Behind the mast of a parking crane hangs a 4.4 t counterweight. Should it overrun, it lands on two elastic buffers that stand on a beam across the chassis. This beam also ties the two side beams together.
- The side beams' inner faces are 2,800 mm apart; the new beam is fixed between them, its top level with theirs.
- Each buffer is 150 mm across and 100 mm high, with an M12 stud 24 mm long, 700 mm either side of the middle.
- Landing at 0.6 m/s puts about 60 kN on each buffer.
- A floor rail passes 405 mm below the top.
- Damp air and road salt.
- 20 needed a year.

Each buffer stands 700 mm from an end, so a landing bends the beam with 60 x 0.7 = 42 kN m if the ends are taken as simply held. A sawn S355 box, 200 mm wide, 180 mm high and 12 mm thick, has a section modulus of 430,000 mm³. That gives 98 MPa.

The 200 mm width seats the whole 150 mm buffer. The 12 mm wall also gives the M12 studs a thread as long as their diameter, so no nut has to be reached inside a closed box.

The bar is cut square to 2,800 mm and welded between the side beams. Welding shuts the box, so an 8 mm vent is drilled in the underside, at the middle. Paint goes on with the rest of the chassis.

The part in build123d (millimetres):

```python
"""Middle beam. It runs along Z, with its middle at the origin; +Y is up, so its top lies at y = 90."""

from build123d import *

X = Vector(1, 0, 0)
Y = Vector(0, 1, 0)
SIDES = (-1, 1)
SINKING = (Align.CENTER, Align.CENTER, Align.MAX)
KEYS = {35: (10, 8, 5, 3.3), 50: (14, 9, 5.5, 3.8), 60: (18, 11, 7, 4.4), 90: (25, 14, 9, 5.4),
        100: (28, 16, 10, 6.4)}  # DIN 6885 by shaft: width, height, depth in the shaft, depth in the hub
VENT = 8  # in every hollow that welding shuts
GAUGE = 3000
SIDE_BEAM = (200, 350, 12)
BUFFER_STUD = (12, 24)
MIDDLE_BEAM = (200, 180, 12)
WEIGHT_BUFFER_X = 700


def pointing(x, y, z, way):
    """A place with the piece's own Z along the way given."""
    return Location(Plane((x, y, z), x_dir=Y if way.X else X, z_dir=way))


def mirrored(half):
    """A whole outline from its right half."""
    return [*half, *((-x, y) for x, y in reversed(half) if x)]


def wall_holes(d, section, way, places):
    """Holes through the wall of a box section that looks along way; places: across that wall, and along the bar."""
    w, h, wall = section
    return [(d, (way.X * w / 2, u, z) if way.X else (u, way.Y * h / 2, z), way, wall) for u, z in places]


def vent(section):
    return wall_holes(VENT, section, -Y, [(0, 0)])


def keyway(shaft, z, length):
    """The floor of a DIN 6885 keyway on the +X side of a shaft."""
    width, _, depth, _ = KEYS[shaft]
    with BuildSketch(Plane.YZ.offset(shaft / 2 - depth)) as floor:
        with Locations((0, z)):
            SlotOverall(length, width, rotation=90)
    return floor.sketch


kind = "box"
size = MIDDLE_BEAM
length = GAUGE - SIDE_BEAM[0]
holes = vent(MIDDLE_BEAM) + wall_holes(BUFFER_STUD[0], MIDDLE_BEAM, Y, [(0, s * WEIGHT_BUFFER_X) for s in SIDES])
keyways = ()

with BuildPart() as piece:
    with BuildSketch(Plane.XY.offset(-length / 2)):
        if kind == "box":
            w, h, wall = size
            RectangleRounded(w, h, 2 * wall)
            RectangleRounded(w - 2 * wall, h - 2 * wall, wall, mode=Mode.SUBTRACT)
        elif kind == "angle":
            w, h, wall = size
            Polygon((0, 0), (w, 0), (w, wall), (wall, wall), (wall, h), (0, h), align=None)
        elif kind == "channel":
            w, h, wall = size
            Polygon(*mirrored([(w / 2, 0), (w / 2, h), (w / 2 - wall, h), (w / 2 - wall, wall)]), align=None)
        elif kind == "rect":
            Rectangle(*size)
        else:
            Circle(size[0] / 2)
            if kind == "tube":
                Circle(size[0] / 2 - size[1], mode=Mode.SUBTRACT)
    extrude(amount=length)
    for d, mouth, way, depth in holes:
        with Locations(pointing(*mouth, way)):
            Cylinder(d / 2, depth, align=SINKING, mode=Mode.SUBTRACT)
    for z, key in keyways:
        extrude(keyway(size[0], z, key), amount=size[0] / 2, mode=Mode.SUBTRACT)

result = piece.part
```
